This is the turning plate of a switch tester: it carries ten switch holders from station to station, 36° in 0.5 s. Keep its inertia low.

Angles count from +x about the turning axis. The holders stand at radius 166, the first at −18°, each on an 80 × 68 foot with the long side radial. In each foot's own axes (x outward), M4 threads open downward at (33, 22) and (−33, −22), and 4 mm dowel holes at (33, −22) and (−33, 22). The seats are open below, 52.6 radially by 38 across; loose bits must fall through.

Underneath is a hub of 100 diameter with a 40 × 3 spigot, six M6 threads on a 76 circle from 47°, and a 6 mm dowel standing 5.5 at radius 38, 17°. The hub's height can follow your thickness. Once a turn, a light sensor below must find a gap at radius 72, 107°.

Springs press on three neighbouring holders at once, each with 20 N at radius 166 and 24 N at 184. Stay within radius 220. 20 a year.

Low inertia and ten accurate places point to aluminium: 6061-T6 plate, 420 mm across and 10 mm thick. Bending was checked on one 36° sector, taken as a strip 31 mm wide at the hub's edge. The springs give 20 × 116 + 24 × 134 = 5,540 N mm, so about 11 MPa and under 0.2 mm of sag. The sector with the sensor's hole is weaker and has to be measured.

A 50 × 44 window under each holder lets most bits fall through and takes 0.6 kg off near the rim. As drawn it is 2.6 mm shorter than the seat's opening, and small bits can lie on the 1.3 mm lip at each end: the window must become 54 × 44 before the plate is milled. The holders' screws come from below, with sunk heads, since the switches occupy the top. Their dowels are pressed into the plate.

A 40 mm H7 register, 3.5 deep, centres the dial on the hub, and a reamed hole sets its angle. Six sunk M6 screws hold it. The sensor gets a 38 mm hole; there is also an 8 mm hole in the centre.

Stress-relieved plate is milled with register, dowel holes and rim in one set-up, then anodised with the fits masked.

CAD program (build123d, mm):

```python
"""Dial."""

import math
from build123d import *

UP = (0, 0, 1)
DOWN = (0, 0, -1)
BELOW = (Align.CENTER, Align.CENTER, Align.MAX)
CUT = Mode.SUBTRACT
CLEARANCE = {3: 3.4, 4: 4.5, 5: 5.5, 6: 6.6, 8: 9.0}
COUNTERBORE = {3: (6, 3), 4: (8, 4.5), 5: (10, 5.5), 6: (11, 6.5), 8: (15, 8)}
LEAD_IN = 0.5
DOWEL_SEAT = {3: 2.98, 4: 3.98, 6: 5.98}  # reamed for a press fit; the other half is H7


def spots(way, level, pairs):
    """Places on the face at level that looks along way; each pair gives the other two coordinates."""
    k = [abs(v) for v in way].index(1)
    return [Plane((*p[:k], level, *p[k:]), z_dir=way).location for p in pairs]


def polar(r, angle, centre=(0, 0)):
    return centre[0] + r * math.cos(math.radians(angle)), centre[1] + r * math.sin(math.radians(angle))


def ring(d, count, start=0):
    return [polar(d / 2, start + k * 360 / count) for k in range(count)]


def within(outer, inner):
    """Each of the inner places, in each of the outer ones."""
    return [a * b for a in outer for b in inner]


DIAL_D = 420
DIAL_T = 10
NESTS, NEST_R, FIRST_NEST = 10, 166, -18
STEP = 360 / NESTS
DIAL_SCREWS, DIAL_DOWEL = ring(76, 6, 47), [polar(38, 17)]
CENTRE_D, HOME_D, HOME_AT = 8, 38, polar(72, 107)
WINDOW_L, WINDOW_W = 50, 44
NEST_SCREWS, NEST_DOWELS = [(33, 22), (-33, -22)], [(33, -22), (-33, 22)]  # screws from below, dowels from above
NEST_PLACES = [Rot(0, 0, FIRST_NEST + k * STEP) * Pos(NEST_R, 0, 0) for k in range(NESTS)]
HUB_SPIGOT = 40
HUB_SPIGOT_H = 3


def drilled(places, d, depth):
    with Locations(*places):
        Cylinder(d / 2, depth, align=BELOW, mode=CUT)


def cleared(places, size, depth):
    drilled(places, CLEARANCE[size], depth)


def seated(places, d, depth):
    """The bore of a fit, with its lead-in."""
    drilled(places, d, depth)
    with Locations(*places):
        Cone(d / 2, d / 2 + LEAD_IN, LEAD_IN, align=BELOW, mode=CUT)


def reamed(places, d, depth, room=0.6):
    """A blind reamed hole, with room under the reamer."""
    seated(places, d, depth)
    drilled(places, d - 0.2, depth + room)


def counterbored(places, size, depth):
    cleared(places, size, depth)
    drilled(places, *COUNTERBORE[size])


with BuildPart() as dial:
    with BuildSketch():
        Circle(DIAL_D / 2)
        Circle(CENTRE_D / 2, mode=CUT)
        with Locations(HOME_AT):
            Circle(HOME_D / 2, mode=CUT)
        with Locations(*NEST_PLACES):
            RectangleRounded(WINDOW_L, WINDOW_W, 6, mode=CUT)
    extrude(amount=DIAL_T)
    counterbored(spots(UP, DIAL_T, DIAL_SCREWS), 6, DIAL_T)
    seated(spots(DOWN, 0, [(0, 0)]), HUB_SPIGOT, HUB_SPIGOT_H + 0.5)  # H7 for the hub
    reamed(spots(DOWN, 0, DIAL_DOWEL), 6, 6)
    counterbored(within(NEST_PLACES, spots(DOWN, 0, NEST_SCREWS)), 4, DIAL_T)
    seated(within(NEST_PLACES, spots(UP, DIAL_T, NEST_DOWELS)), DOWEL_SEAT[4], DIAL_T)

result = dial.part
```
